This is the deck of a small school-kit robot, and everything else bolts to it. Sizes are from the middle of its top face.
- Two gearboxes, 87 mm long and 14 mm wide, hang below it. Their outer faces are 44.6 mm to either side and their tops 5 mm down, falling to 8.5 mm down under the strips, from 34.5 mm ahead of the middle, and likewise behind it. Each is held by two M3 screws running sideways, 26 mm ahead of and behind the middle and 9 mm down.
- Two motors lie under the middle, their holders' tops 6.8 mm down.
- Two strips, 10 mm wide and 4 mm thick, fit against the underside and run out at the front. Their sides lean in to 9.86 mm at the deck. Each has one M3 screw, 4.4 mm from its back end, 30 mm to the side and 40 mm forward, and must stay splayed outwards by 13 degrees.
- Other kit pieces bolt on with M3 screws on a 10 mm grid. One, a corner block 8.4 mm wide, lies against the underside along the front row of holes, from 4.2 mm left of the middle to 24.2 mm right of it.
- The tyres' inner faces are 50.4 mm to either side.
- A child's hand presses on it with 50 N.
- 10,000 a year, used indoors.

The grid and the gearboxes set the size: nine by nine holes and a skirt outside each gearbox make a deck 94 mm square. It is moulded in ABS, 2 mm thick, so that pins in the tool form all the holes at once.

Skirts 2.5 mm thick run down the two sides only; one across the front would block the strips. Slots 3.3 mm high fix the gearboxes' height, and side cores form them.

A plain 2 mm plate would be limp under a hand, so seven cross ribs, 1.2 mm thick, run clear of the rows of holes. They are 4.2 mm deep in the middle and 2.8 mm over the gearboxes, which leaves 0.2 mm there.

One screw can't hold a strip's angle. A low fence behind and outside each strip does, with a lug on the inside against knocks. The fences are 2.8 mm deep as well and leave about 0.06 mm on each side of the strip. The middle hole is opened to 11.5 mm.

CAD program (FreeCAD, mm):

```python
"""Chassis."""

from math import radians, sqrt, tan
import FreeCAD as App
import Part
from FreeCAD import Vector

PITCH = 10  # construction grid
DRAFT = 0.5
M3_CLEAR = 3.3
DECK = 94
DECK_T = 2
DECK_EDGE_R = 1.2
DECK_HOLES, DECK_HOLE, DECK_OPENING = 9, 3.6, 11.5
SKIRT_H, SKIRT_T, SKIRT_R = 17, 2.5, 4
SKIRT_ROOT_R = 0.8
SLOT_Y, SLOT_L, SLOT_DOWN = 28, 7.3, 9
FRONT_ROW = -(DECK_HOLES - 1) * PITCH / 2
DECK_RIBS = [n * PITCH for n in (-3.5, -2.5, -1.5, 1.5, 2.5, 3.5, 4.5)]  # from skirt to skirt, between the rows of holes
DECK_RIB_T, DECK_RIB_H, DECK_RIB_LOW, DECK_RIB_RAMP = 1.2, 4.2, 2.8, 10  # lower over the gearboxes
STRIP_W = 10
STRIP_T = 4
GROOVE_W = 1.2
GUIDE_X, GUIDE_SPLAY = 3 * PITCH, 13  # the guides are the two strips: their screws' distance to the side, and their splay in degrees
FENCE_T, FENCE_PLAY, FENCE_AHEAD = 1.5, 0.05, 7  # a fence under the deck takes each guide's root and fixes its splay
LUG_FROM, LUG_TO, LUG_T = 2.8, 5.1, 3.2  # the fence's inner stop, ahead of the screw, which an inward knock on the guide bears on
FENCE_R = 0.4
BOX_W = 14
SKIRT_LEAN = (SLOT_DOWN - DECK_T) * tan(radians(DRAFT))
BOX_X = DECK / 2 - SKIRT_T + SKIRT_LEAN - BOX_W


def drafted_box(x, y, length, width, height):
    """A box centred on x, y, drawn down from the deck's underside by height, narrowing by its draft."""
    a, b, inset = length / 2, width / 2, height * tan(radians(DRAFT))
    wedge = Part.makeWedge(
        x - a, DECK_T, y - b, y - b + inset, x - a + inset,
        x + a, DECK_T + height, y + b, y + b - inset, x + a - inset,
    )
    wedge.rotate(Vector(0, 0, 0), Vector(1, 0, 0), -90)
    return wedge


def rounded_outline(points, z, inset):
    """A counterclockwise, right-angled outline at height z, moved inwards by inset, its corners rounded about fixed centres."""
    corners = [Vector(x, y, z) for x, y in points]
    arcs, ends = [], []
    for i, corner in enumerate(corners):
        before = (corner - corners[i - 1]).normalize()
        after = (corners[(i + 1) % len(corners)] - corner).normalize()
        turn = before.cross(after).z
        corner = corner + (after - before) * (inset * turn)
        r = FENCE_R - turn * inset
        start, end = corner - before * r, corner + after * r
        middle = corner + (after - before) * (r * (1 - 1 / sqrt(2)))
        arcs.append(Part.Arc(start, middle, end).toShape())
        ends.append((start, end))
    edges = []
    for i, arc in enumerate(arcs):
        edges += [arc, Part.LineSegment(ends[i][1], ends[(i + 1) % len(ends)][0]).toShape()]
    return Part.Wire(edges)


def guide_root(side):
    """A guide's screw, with X along the guide."""
    return App.Placement(Vector(side * GUIDE_X, FRONT_ROW, 0), App.Rotation(Vector(0, 0, 1), side * GUIDE_SPLAY - 90))


ROOT_BACK, ROOT_SIDE = (PITCH - GROOVE_W) / 2 + FENCE_PLAY, (STRIP_W + FENCE_PLAY) / 2 - STRIP_T * tan(radians(2 * DRAFT)) / 2


def deck_ribs():
    low, end = -DECK_T - DECK_RIB_LOW, DECK / 2
    bottom = -DECK_T - DECK_RIB_H
    ribs = Part.makeCompound([drafted_box(0, y, DECK - SKIRT_T, DECK_RIB_T, DECK_RIB_H) for y in DECK_RIBS])
    reliefs = []
    for side in (1, -1):
        profile = [(BOX_X - DECK_RIB_RAMP, bottom), (end, bottom), (end, low), (BOX_X, low)]
        wire = Part.makePolygon([Vector(side * x, -DECK, z) for x, z in profile + profile[:1]])
        reliefs.append(Part.Face(wire).extrude(Vector(0, 2 * DECK, 0)))
    ribs = ribs.cut(reliefs)
    length, width = 2 * ROOT_BACK + FENCE_T, 2 * ROOT_SIDE + FENCE_T
    root = Part.makeBox(length, width, DECK_RIB_H, Vector(-length / 2, -width / 2, bottom))
    return ribs.cut([root.transformed(guide_root(side).toMatrix()) for side in (1, -1)])


def guide_fences():
    """Behind and outside each guide's root runs a wall, and inside it stands a lug, clear of the corner block."""
    back, outside = -ROOT_BACK - FENCE_T, ROOT_SIDE + FENCE_T
    wall = [(back, 1 - ROOT_SIDE), (-ROOT_BACK, 1 - ROOT_SIDE), (-ROOT_BACK, ROOT_SIDE), (FENCE_AHEAD, ROOT_SIDE), (FENCE_AHEAD, outside), (back, outside)]
    lug = [(LUG_FROM, -ROOT_SIDE - LUG_T), (LUG_TO, -ROOT_SIDE - LUG_T), (LUG_TO, -ROOT_SIDE), (LUG_FROM, -ROOT_SIDE)]
    inset = DECK_RIB_LOW * tan(radians(2 * DRAFT))
    fences = []
    for side in (1, -1):
        for points in (wall, lug):
            # the outline stays counterclockwise on either side
            outline = [(x, side * y) for x, y in points][::side]
            top = rounded_outline(outline, -DECK_T, 0)
            bottom = rounded_outline(outline, -DECK_T - DECK_RIB_LOW, inset)
            fence = Part.makeLoft([top, bottom], True, True)
            fences.append(fence.transformed(guide_root(side).toMatrix()))
    return fences


def skirt_slots():
    r, half = M3_CLEAR / 2, (SLOT_L - M3_CLEAR) / 2
    slots = []
    for y in (-SLOT_Y, SLOT_Y):
        a, b = Vector(-DECK, y - half, -SLOT_DOWN), Vector(-DECK, y + half, -SLOT_DOWN)
        up, out = Vector(0, 0, r), Vector(0, r, 0)
        wire = Part.Wire([
            Part.LineSegment(a - up, b - up).toShape(),
            Part.Arc(b - up, b + out, b + up).toShape(),
            Part.LineSegment(b + up, a + up).toShape(),
            Part.Arc(a + up, a - out, a - up).toShape(),
        ])
        slots.append(Part.Face(wire).extrude(Vector(2 * DECK, 0, 0)))
    return slots


def edges_along_y(shape, x, z):
    """The edges centred at x to either side, at height z."""
    return [e for e in shape.Edges if abs(abs(e.CenterOfMass.x) - x) < 0.01 and abs(e.CenterOfMass.z - z) < 0.01 and e.BoundBox.XLength < 0.01]


chassis = Part.makeBox(DECK, DECK, DECK_T, Vector(-DECK / 2, -DECK / 2, -DECK_T))
skirts = [drafted_box(side * (DECK - SKIRT_T) / 2, 0, SKIRT_T, DECK, SKIRT_H - DECK_T) for side in (-1, 1)]
chassis = chassis.fuse(skirts).removeSplitter()
skirt_corners = [e for e in chassis.Edges if abs(e.CenterOfMass.z + SKIRT_H) < 0.01 and e.BoundBox.YLength < 0.01]
chassis = chassis.makeFillet(SKIRT_R, skirt_corners)
chassis = chassis.makeFillet(SKIRT_ROOT_R, edges_along_y(chassis, DECK / 2 - SKIRT_T, -DECK_T))
chassis = chassis.makeFillet(DECK_EDGE_R, edges_along_y(chassis, DECK / 2, 0))
chassis = chassis.fuse(deck_ribs().Solids).removeSplitter()
chassis = chassis.fuse(guide_fences()).removeSplitter()

rows = [FRONT_ROW + n * PITCH for n in range(DECK_HOLES)]
holes = [Part.makeCylinder(DECK_HOLE / 2, DECK_T, Vector(x, y, -DECK_T)) for x in rows for y in rows]
chassis = chassis.cut(holes)
chassis = chassis.cut(Part.makeCylinder(DECK_OPENING / 2, DECK_T, Vector(0, 0, -DECK_T)))
chassis = chassis.cut(skirt_slots())

result = chassis.removeSplitter()
Part.show(result)
```
